An encoder that rides on a motor's shaft by its own bearings must be kept from turning, yet left free to follow the shaft's small runout and about 0.1 mm of movement along the axis as the motor warms. The fixed side is two posts with M3 threads, 30 mm to each side of the axis; 3.7 mm behind their faces lies the encoder's front, with an 18.7 mm centring collar 1 mm long and M2 threads at (±10.5, ±7.5) mm on a seat 31 mm across. The fitter must be able to turn the encoder by 5 degrees either way to set the commutation; the place reaches 118 °C, and 6,000 motors a year need one link each.

Stiff in turning and soft along the shaft describes a thin flat spring, wide in its own plane. I blank it from 0.2 mm stainless spring strip, 301, which keeps its spring at 118 °C, and form both steps on the multi-slide.

It is 70 mm long and 22 mm wide. The middle fits the encoder's collar with a 19 mm hole and takes four M2 screws. Each wing then steps 3.5 mm toward the posts; with the strip's own thickness that makes up the 3.7 mm between the two faces. The wings bend easily along the axis, but their width resists turning.

At the posts the holes are slots, 3.4 mm wide with 6 mm between the centres of their ends. That is 3 mm each way at a 30 mm radius, or 5.7 degrees. The bends have a 1.2 mm inside radius, six times the thickness, so the hard strip does not crack.

The model, in FreeCAD:

```python
"""Encoder tether. Stiff against turning and soft along the shaft; z = 0 is the underside of its wings."""

from math import sin, tan

import FreeCAD as App
import Part
from FreeCAD import Vector

CLEARANCE = {2: 2.4, 2.5: 2.9, 3: 3.4, 4: 4.5}
POST_X = 30
TETHER_T, TETHER_STEP, TETHER_BEND_R, TETHER_W, TETHER_KNEE, TETHER_TIP = 0.2, 3.5, 1.2, 22, 24, 35
TETHER_HOLE_D = 19
TETHER_SLOT_L = 6
TETHER_CORNER_R = 3
TETHER_SCREW_X, TETHER_SCREW_Y = 10.5, 7.5


def mirrored(half):
    """An outline from its right half."""
    return half + [(-x, *rest) for x, *rest in reversed(half)]


def corner_arc(before, corner, after, radius):
    """Start, middle and end of the arc that rounds a corner."""
    back, ahead = (before - corner).normalize(), (after - corner).normalize()
    half_angle = back.getAngle(ahead) / 2
    reach = radius / tan(half_angle)
    middle = corner + (back + ahead).normalize() * (radius / sin(half_angle) - radius)
    return corner + back * reach, middle, corner + ahead * reach


def outline(corners, y):
    """A face parallel to XZ at y, through corners (x, z) or (x, z, radius)."""
    points = [Vector(c[0], y, c[1]) for c in corners]
    arcs = [
        corner_arc(points[k - 1], points[k], points[(k + 1) % len(points)], c[2]) if len(c) > 2 else (points[k],)
        for k, c in enumerate(corners)
    ]
    edges = []
    for k, arc in enumerate(arcs):
        edges.append(Part.makeLine(arcs[k - 1][-1], arc[0]))
        if len(arc) > 1:
            edges.append(Part.Arc(*arc).toShape())
    return Part.Face(Part.Wire(edges))


def slot(x, y, length, width):
    """A slot along Y on the XY plane; length is between the centres of its ends."""
    r, h = width / 2, length / 2
    right_low, right_high = Vector(x + r, y - h, 0), Vector(x + r, y + h, 0)
    left_low, left_high = Vector(x - r, y - h, 0), Vector(x - r, y + h, 0)
    return Part.Face(Part.Wire([
        Part.makeLine(right_low, right_high),
        Part.Arc(right_high, Vector(x, y + h + r, 0), left_high).toShape(),
        Part.makeLine(left_high, left_low),
        Part.Arc(left_low, Vector(x, y - h - r, 0), right_low).toShape(),
    ]))


TETHER_SCREWS = mirrored([(TETHER_SCREW_X, -TETHER_SCREW_Y), (TETHER_SCREW_X, TETHER_SCREW_Y)])
POSTS = [(POST_X, 0), (-POST_X, 0)]

inside, outside, top = TETHER_BEND_R, TETHER_BEND_R + TETHER_T, TETHER_STEP + TETHER_T
lower = [(TETHER_KNEE, TETHER_STEP, inside), (TETHER_KNEE, 0, outside), (TETHER_TIP, 0)]
upper = [(TETHER_TIP, TETHER_T), (TETHER_KNEE + TETHER_T, TETHER_T, inside), (TETHER_KNEE + TETHER_T, top, outside)]

tether = outline(mirrored(lower + upper), -TETHER_W / 2).extrude(Vector(0, TETHER_W, 0))
tips = [
    e for e in tether.Edges
    if abs(abs(e.CenterOfMass.x) - TETHER_TIP) < 1e-4 and abs(abs(e.CenterOfMass.y) - TETHER_W / 2) < 1e-4
]
tether = tether.makeFillet(TETHER_CORNER_R, tips)

holes = [Part.makeCylinder(TETHER_HOLE_D / 2, top)]
holes += [Part.makeCylinder(CLEARANCE[2] / 2, top, Vector(x, y, 0)) for x, y in TETHER_SCREWS]
holes += [slot(x, y, TETHER_SLOT_L, CLEARANCE[3]).extrude(Vector(0, 0, top)) for x, y in POSTS]
for hole in holes:
    tether = tether.cut(hole)

result = tether
Part.show(result)
```
